A robot's harness, a wrapped bundle 40 mm thick, passes a cast window in the lower arm. It slides and bows there each time the elbow moves. Line the window so that the iron doesn't wear through the wrap.

Seen from the front, with the window's middle as datum: the window is 126 mm wide and 148 mm high, with 30 mm corner radii, in an 18 mm wall. It is as cast, so its edge may be a little out. The front face is flat from 43 mm below the middle to 94 mm above, and from 128 mm on one side (minus) to 82 mm on the other (plus). Below that the casting slopes forward at 45°, so at the window's lower edge the iron reaches 23 mm in front of the flat face.

M5 threads stand at (−59, 80), (59, 80) and (−74, −26).

Oil mist, three shifts, 150 a year.

The liner is a sleeve through the window with a flange on the front. Its sleeve is 1 mm smaller than the window all round, so a rough casting doesn't have to be machined. The three screws place it instead.

The sleeve's wall is 6 mm thick and stands 5 mm out of the iron wall's flat faces. Both inner edges are rounded to 5 mm, so the wrap slides over a curve. The opening left is 112 × 134 mm, ample for a 40 mm bundle that bows sideways.

At the bottom 5 mm isn't enough. The iron there reaches 23 mm in front of the flat face, so such a sleeve would leave 18 mm of iron with its cast edge bare, and a bundle that bows downward could chafe on it. So below the window's middle the sleeve runs forward in a smooth curve. From 39 mm below the middle, just above the casting's slope, it stands 28 mm in front of the flat face, which is 5 mm ahead of the iron at the window's lower edge. The rounded inner edge follows the curve.

The flange is 3 mm thick. It stops 40 mm below the middle, because the flat face ends just under that, so it doesn't go all the way round.

PA12 is tough, stands oil and is smooth enough to slide on. At 150 a year a mould wouldn't pay, and printing from powder makes the lip, sleeve and uneven flange in one piece.

The part in build123d (millimetres):

```python
"""Window liner. Its spigot lies loosely in the cast window, and its flange is screwed to the wall's flat front face.

x points forward, y to the brief's plus side and z up. The origin is the arm's, not the window's middle: that lies at y = 23, z = -54, and the flat front face at x = 800.
"""

import math
from build123d import *

FRONT = (1, 0, 0)
LEFT = (0, 1, 0)
UP = (0, 0, 1)
CUT = Mode.SUBTRACT
KEEP = Mode.INTERSECT


def oblong(u0, u1, v0, v1, radius=0):
    return [(u, v, radius) for u, v in ((u0, v0), (u1, v0), (u1, v1), (u0, v1))]


CLEARANCE = {3: 3.4, 4: 4.5, 5: 5.5, 6: 6.6, 8: 9, 10: 11, 12: 13.5, 16: 17.5}
PLATE = 3
CROTCH = 800
CROTCH_WALL, CROTCH_WINDOW, CROTCH_CORNER, LINER_LIP, LINER_PLAY = 18, (-40, 86, -128, 20), 30, 5, 1
LINER_NOSE, NOSE_TOP, NOSE_ROUND = 28, -62, 20  # the sleeve's lower part runs forward, 5 past the iron's slope at the window's lower edge
LINER_FLANGE, LINER_HOLES = oblong(-62, 96, -94, 38, 8), [(CROTCH, y, z) for y, z in ((82, 26), (-36, 26), (-51, -80))]


def outline(points):
    """A sketch through (u, v) points; a third number rounds that corner."""
    with BuildSketch() as sketch:
        Polygon(*[p[:2] for p in points], align=None)
        for u, v, *radius in points:
            if radius and radius[0]:
                fillet(sketch.vertices().sort_by_distance((u, v, 0))[0], radius[0])
    return sketch.sketch


def discs(d, centres):
    with BuildSketch() as sketch:
        with Locations(*centres):
            Circle(d / 2)
    return sketch.sketch


def pad(sketch, axis, start, end, taper=0, edge=0, mode=Mode.ADD):
    """Extrudes a sketch along "x" (drawn in y, z), "y" (x, z) or "z" (x, y); edge rounds the far end, or both ends if it is a pair."""
    plane, way = {"x": (Plane.YZ.offset(start), FRONT), "y": (Plane.XZ.offset(-start), LEFT), "z": (Plane.XY.offset(start), UP)}[axis]
    way = Vector(way) * math.copysign(1, end - start)
    with BuildPart() as feature:
        extrude(plane * sketch, abs(end - start), dir=way, taper=taper)
        for k, radius in zip((0, -1), edge if isinstance(edge, tuple) else (0, edge)):
            if radius:
                fillet(feature.faces().group_by(Axis((0, 0, 0), way))[k].edges(), radius)
    add(feature.part, mode=mode)


def prism(points, *sizes, **words):
    pad(outline(points), *sizes, **words)


window = outline(oblong(*CROTCH_WINDOW, CROTCH_CORNER))
spigot, opening = (offset(window, -by) for by in (LINER_PLAY, LINER_PLAY + LINER_LIP + 1))
start, end, nose = CROTCH - CROTCH_WALL - LINER_LIP, CROTCH + LINER_LIP, CROTCH + LINER_NOSE
right, left, bottom, top = CROTCH_WINDOW
floor = bottom + LINER_PLAY + LINER_LIP + 1
# The sleeve from the side, in x and z
side = [(start - 1, top), (end, top), (end, NOSE_TOP, NOSE_ROUND), (nose, NOSE_TOP - (nose - end), NOSE_ROUND), (nose, bottom), (start - 1, bottom)]
with BuildPart() as liner:
    pad(spigot, "x", start, nose + 1)
    prism(side, "y", right, left, mode=KEEP)
    prism(LINER_FLANGE, "x", CROTCH, CROTCH + PLATE)
    pad(opening, "x", start, nose, mode=CUT)
    # From the floor's edge at each end, the rounding runs on round the whole opening, as its edges join smoothly
    fillet([liner.edges().sort_by_distance((x, (right + left) / 2, floor))[0] for x in (start, nose)], LINER_LIP)
    pad(discs(CLEARANCE[5], [p[1:] for p in LINER_HOLES]), "x", CROTCH, end, mode=CUT)

result = liner.part
```
